- Fixed half of the folding joint in a drone's rotor arm.
- Datum: the joint's mating face on the arm's axis; x outboard, y toward the pivot's side.
- Inboard: a tube, 35 mm outside with a 1.5 mm wall, ends at x = -25. A frame block begins at x = -93 at the nearest.
- Outboard: a 46 mm knuckle with a tongue 16 mm thick and 6 mm in radius, on a 6 × 28 mm vertical pin at (-7, 15). It swings by 120° and must stop at both ends.
- A locking sleeve bears on 46 mm at the face, and has an M48 × 1.5 internal thread from x = -26 to -12.
- Leads run on the axis in a plastic liner, 17 mm outside and 12 mm long, with a 23 mm flange on its inboard end.
- Bending at the face: 116 N m at peak thrust, 63 N m in hover.
- Dust and spray; 800 a year.

Everything here is round about one axis except the fork, so I turn it from bar and then mill it. 7075-T6 suits the thread, which is worked every time the arm folds.

The nose is 46 mm and the thread stands behind it, so the sleeve finds its centre before it screws on. Behind the thread the socket slims to 41 mm. Bored to 35.3 mm it has 3,050 mm³ of section modulus, so 122 N m there gives 40 MPa, and about 45 MPa across the first screw holes.

The tube is bonded over 67 mm, and six short M3 screws back up the bond. A 24 mm nose is left with a 17 mm bore. The pin's near side is 12 mm off the axis, so it clears the leads.

The slot is 16.2 mm wide. Its floor lies where the tongue's flank meets it at 120°, and the mating face is the other stop. The face's corner is rounded about the pin, so the knuckle can swing past. The pin's hole is reamed 0.03 mm small for a press fit.

CAD program (FreeCAD, mm):

```python
"""Hinge root. Forked for the knuckle's tongue. The sleeve finds its nose, screws on behind it, and draws the knuckle's face against it."""

import math
import FreeCAD as App
import Part
from FreeCAD import Vector

SOCKET_ROWS = (-90, 90, 0)
HEAD_WELL = 6.5
PRESS = 0.03  # the pin's hole is reamed so much under the pin that is pressed into it
SOCKET_D, SOCKET_BORE, NOSE_D = 41, 35.3, 46
ROOT_L, ROOT_SEAT, ROOT_SCREWS = 92, -24, (-35, -51)
SOCKET_SEAT = 19.4
LOCK_THREAD = 48
THREAD_FROM = -27.5
THREAD_TO = -10
LEAD_BORE = 17
PIVOT_X = -7
PIVOT_Y = 15
PIVOT_D = 6
PIVOT_L = 28
TONGUE_R = 6
FORK_W = 16.2
EAR_R = 7
FOLD = 120  # sideways, because a skid leg stands under each arm


def polar(r, angle):
    return r * math.cos(math.radians(angle)), r * math.sin(math.radians(angle))


def outline(points):
    """A closed polygon through corners (x, y)."""
    corners = [Vector(x, y, 0) for x, y in points]
    return Part.makePolygon(corners + corners[:1])


def turned(profile):
    """Revolves corners (diameter, place along the axis) about x."""
    face = Part.Face(outline([(x, d / 2) for d, x in profile]))
    return face.revolve(Vector(0, 0, 0), Vector(1, 0, 0), 360)


def slab(wire, half):
    """Extrudes an outline to both sides of the XY plane."""
    return Part.Face(wire).translated(Vector(0, 0, -half)).extrude(Vector(0, 0, 2 * half))


def rod(d, start, end):
    length = end - start
    return Part.makeCylinder(d / 2, length.Length, start, length)


def wall_threads(xs, rows, seat):
    """M3 through a socket's wall, each under a flat seat for the head."""
    tools = []
    for row in rows:
        outward = App.Rotation(Vector(1, 0, 0), row).multVec(Vector(0, 0, 1))
        for x in xs:
            place = Vector(x, 0, 0) + outward * seat
            tools.append(rod(3, place, place - outward * 5))
            tools.append(rod(HEAD_WELL, place, place + outward * 2))
    return tools


ROOT_OUTSIDE = [(NOSE_D - 1, 0), (NOSE_D, -0.5), (NOSE_D, THREAD_TO), (LOCK_THREAD, THREAD_TO - 1), (LOCK_THREAD, THREAD_FROM + 1), (NOSE_D, THREAD_FROM), (SOCKET_D, THREAD_FROM),
                (SOCKET_D, 0.5 - ROOT_L), (SOCKET_D - 1, -ROOT_L)]
ROOT_INSIDE = [(SOCKET_BORE + 1, -ROOT_L), (SOCKET_BORE, 0.5 - ROOT_L), (SOCKET_BORE, ROOT_SEAT), (LEAD_BORE, ROOT_SEAT), (LEAD_BORE, 0)]


def fork_floor(reach):
    """A point on the floor of the root's slot, on which the tongue's flank stops."""
    return Vector(PIVOT_X, PIVOT_Y, 0) + Vector(*polar(TONGUE_R, FOLD + 90), 0) + Vector(*polar(reach, FOLD), 0)


flat = PIVOT_Y + EAR_R
root = turned(ROOT_OUTSIDE + ROOT_INSIDE)

ear_x, ear_y = polar(EAR_R, 45)
ear = Part.Arc(Vector(0, flat - EAR_R, 0), Vector(ear_x - EAR_R, flat - EAR_R + ear_y, 0), Vector(-EAR_R, flat, 0)).toShape()
corner = Part.makePolygon([Vector(-EAR_R, flat, 0), Vector(THREAD_FROM - 0.5, flat, 0), Vector(THREAD_FROM - 0.5, 30, 0),
                           Vector(5, 30, 0), Vector(5, 0, 0), Vector(0, 0, 0), Vector(0, flat - EAR_R, 0)])
root = root.cut(slab(Part.Wire(corner.Edges + [ear]), NOSE_D))

high, low = fork_floor(30), fork_floor(-30)
root = root.cut(slab(outline([(high.x, high.y), (low.x, low.y), (20, 40)]), FORK_W / 2))

root = root.cut(rod(10, Vector(PIVOT_X, PIVOT_Y, PIVOT_L / 2), Vector(PIVOT_X, PIVOT_Y, NOSE_D)))
root = root.cut(rod(PIVOT_D - PRESS, Vector(PIVOT_X, PIVOT_Y, -NOSE_D), Vector(PIVOT_X, PIVOT_Y, NOSE_D)))
for tool in wall_threads(ROOT_SCREWS, SOCKET_ROWS, SOCKET_SEAT):
    root = root.cut(tool)

result = root.removeSplitter()
Part.show(result)
```
